A 2.4 m boom hangs and turns on this shaft piece. Heights count from the boom's pad below it, which has a 56 mm pilot bore and eight M16 threads on a 92 mm circle. A spherical roller bearing, 120 mm bore and 46 mm wide, starts at 0.2 mm. The drive plate's underside, with another 56 mm bore, lies at 63 mm. Its eight M16 screws, grade 12.9, run through to the pad. The bearing takes 30 kN sideways, always from the same side of the shaft, and 8.5 kN of hanging weight. The drive turns the boom with up to 2.4 kN m, and the end stop can put in 5.1. A 12 mm air hose and an 8 mm cable must pass down the axis. Needed: 60 a year.

Torque goes through by friction, without a key. Eight M16 screws at about 115 kN each, with 0.15 friction on a 46 mm radius, grip 6.3 kN m against the stop's 5.1. Their 17 mm holes leave 5.5 mm of wall under the bearing seat, so I choose 42CrMo4.

The piece is turned in two set-ups and drilled. The journal is ground to 119.98 mm. This slight play is allowed because the load stands still on the inner ring, and it lets the trunnion be dropped in from above.

Over the bearing a 132 mm collar rests on the inner ring and carries the hanging weight: 8.5 kN on 2,375 mm² is under 4 MPa. Spigots 8 mm long at both ends centre the pad and the drive plate. A 40 mm bore takes hose and cable, with 1 mm chamfers at both mouths against chafing.

The model, in CadQuery:

```python
"""Upper trunnion."""

import cadquery as cq

CLEAR = {3: 3.4, 4: 4.5, 5: 5.5, 6: 6.6, 8: 9, 10: 11, 12: 13.5, 16: 17, 20: 20.5}  # clearance holes
HIGH_BEARING = (120, 180, 46, 168)
PILOT_L = 8
HIGH_PILOT_D, HIGH_PCD, COLLAR_D, TRUNNION_BORE, RING_PLAY = 56, 92, 132, 40, 0.2  # eight M16 12.9 grip with 6300 N m
HIGH_PAD_OUT = 14
DRIVE_Z = 2277
BOOM_TOP_Z = 2200


def half_section(outside, bore):
    """The sketch to revolve about z, from (diameter, z) lists that both rise."""
    return cq.Workplane("XZ").polyline([(d / 2, z) for d, z in outside + bore[::-1]]).close()


HIGH_JOURNAL_D = HIGH_BEARING[0] - 0.02
HIGH_PAD_Z = BOOM_TOP_Z + HIGH_PAD_OUT


def cable_way(outside, d):
    low, high = outside[0][1], outside[-1][1]
    return [(d + 2, low), (d, low + 1), (d, high - 1), (d + 2, high)]


UPPER_L = DRIVE_Z - HIGH_PAD_Z
COLLAR_AT = RING_PLAY + HIGH_BEARING[2]
UPPER_TRUNNION = [(HIGH_PILOT_D - 2.04, -PILOT_L), (HIGH_PILOT_D - 0.04, 1 - PILOT_L), (HIGH_PILOT_D - 0.04, 0), (HIGH_BEARING[0] - 2, 0), (HIGH_JOURNAL_D, 1), (HIGH_JOURNAL_D, COLLAR_AT), (COLLAR_D, COLLAR_AT),
                  (COLLAR_D, UPPER_L - 0.5), (COLLAR_D - 1, UPPER_L), (HIGH_PILOT_D - 0.04, UPPER_L), (HIGH_PILOT_D - 0.04, UPPER_L + PILOT_L - 1), (HIGH_PILOT_D - 2.04, UPPER_L + PILOT_L)]

screw_holes = (
    cq.Workplane("XY")
    .polarArray(HIGH_PCD / 2, 22.5, 360, 8)
    .circle(CLEAR[16] / 2)
    .extrude(UPPER_L)
)

result = (
    half_section(UPPER_TRUNNION, cable_way(UPPER_TRUNNION, TRUNNION_BORE))
    .revolve(360, (0, 0, 0), (0, 1, 0))
    .cut(screw_holes)
)
```
